Two parallel shafts in the side of a robot's wrist are linked by an idler. Each shaft needs this gear, 6,000 a year in all.

The gear also passes on a clamping force. Behind it lies a tapered roller bearing, whose inner ring is 25 across at the back. In front, a nut on an M15×1 thread pulls gear and bearing together. With zero at the bearing's back, the thread begins at 19, and a groove of 13.4 in diameter runs from 17 up to it. The shaft is 15 in diameter, with a 5 × 5 × 14 key centred at 8.5 that stands out 2.

Four screw heads stand round the bearing on a radius of 27.5. They are 7 across and reach up to 4. The idler has 24 teeth of module 2, spans 5 to 23, and is 48 mm away.

Peak torque is 33 N m, in grease. Tooth flanks can't be ground.

A distance of 48 at module 2 leaves 24 teeth, 52 over the tips. That reaches out over the four screw heads, so the teeth begin at 5, just 1 above them. They are 14 wide and end at 19, where the nut takes hold.

A hub of 24 fills the space down to the bearing. It is a little smaller than the inner ring's back, so the nut's force goes into that ring only. Outside the keyway it keeps 2.3 of wall in the middle and 2.0 at the keyway's corners.

At peak the teeth carry 33 / 0.024 = 1.4 kN. The gear is hobbed from 16MnCr5 and case-hardened. The bore is ground to 14.98, and the teeth are cut 0.06 thin, since they stay as quenched.

CAD program (FreeCAD, mm):

```python
"""Side gear. The bearing's back, the brief's zero, lies at z = 84; z points to the nut."""

import math

import FreeCAD as App
import Part
from FreeCAD import Vector

LEAD = 0.5  # lead-in chamfers
TIGHT = 0.02  # on the diameter of pressed shafts
SMALL_KEY = (5, 5, 14)  # DIN 6885-1: width, height, length
KEY_DEPTH = 3  # in the shaft
BACKLASH, QUENCH_ALLOWANCE = 0.02, 0.001

module, teeth = 2, 24
band = (89, 103)
hub_d, hub_start = 24, 84
bore_d = 15 - TIGHT


def polar(r, angle):
    return r * math.cos(math.radians(angle)), r * math.sin(math.radians(angle))


def keyway_top(key, d):
    return d / 2 + key[1] - KEY_DEPTH + 0.2


def half_tooth(module, teeth, r, backlash=BACKLASH):
    """Half the angle that a 20 degree involute tooth spans at a radius."""
    pitch_r, pressure = module * teeth / 2, math.radians(20)
    roll = math.acos(min(pitch_r * math.cos(pressure) / r, 1))
    return math.degrees((math.pi / 2 - backlash) / teeth + math.tan(pressure) - pressure - math.tan(roll) + roll)


def toothed(module, teeth, start, end, backlash=BACKLASH):
    """A spur gear's body, with a tooth on +x."""
    root, tip = module * (teeth / 2 - 1.25), module * (teeth / 2 + 1)
    foot = max(root, module * teeth / 2 * math.cos(math.radians(20)))
    middle = 0.6 * foot + 0.4 * tip

    def at(r, side, tooth):
        return Vector(*polar(r, 360 * tooth / teeth + side * half_tooth(module, teeth, r, backlash)), start)

    edges = []
    for k in range(teeth):
        if foot > root:
            edges.append(Part.LineSegment(at(root, -1, k), at(foot, -1, k)).toShape())
        edges.append(Part.Arc(at(foot, -1, k), at(middle, -1, k), at(tip, -1, k)).toShape())
        edges.append(Part.LineSegment(at(tip, -1, k), at(tip, 1, k)).toShape())
        edges.append(Part.Arc(at(tip, 1, k), at(middle, 1, k), at(foot, 1, k)).toShape())
        if foot > root:
            edges.append(Part.LineSegment(at(foot, 1, k), at(root, 1, k)).toShape())
        edges.append(Part.LineSegment(at(root, 1, k), at(root, -1, k + 1)).toShape())
    return Part.Face(Part.Wire(edges)).extrude(Vector(0, 0, end - start))


def thinning(teeth):
    """Of each tooth of a spur gear that is quenched, in modules."""
    return BACKLASH + QUENCH_ALLOWANCE * teeth / 2


hub_r, bore_r = hub_d / 2, bore_d / 2
start, end = hub_start, band[1]

piece = toothed(module, teeth, *band, thinning(teeth)).multiFuse([
    Part.makeCone(hub_r - LEAD, hub_r, LEAD, Vector(0, 0, start)),
    Part.makeCylinder(hub_r, band[0] - start - LEAD, Vector(0, 0, start + LEAD)),
]).removeSplitter()

# Bore with its lead-ins
piece = piece.cut(Part.makeCylinder(bore_r, end - start, Vector(0, 0, start)))
piece = piece.cut(Part.makeCone(bore_r + LEAD, bore_r, LEAD, Vector(0, 0, start)))
piece = piece.cut(Part.makeCone(bore_r, bore_r + LEAD, LEAD, Vector(0, 0, end - LEAD)))

# Keyway
width = SMALL_KEY[0]
piece = piece.cut(Part.makeBox(keyway_top(SMALL_KEY, bore_d), width, end - start, Vector(0, -width / 2, start)))

result = piece.removeSplitter()
Part.show(result)
```
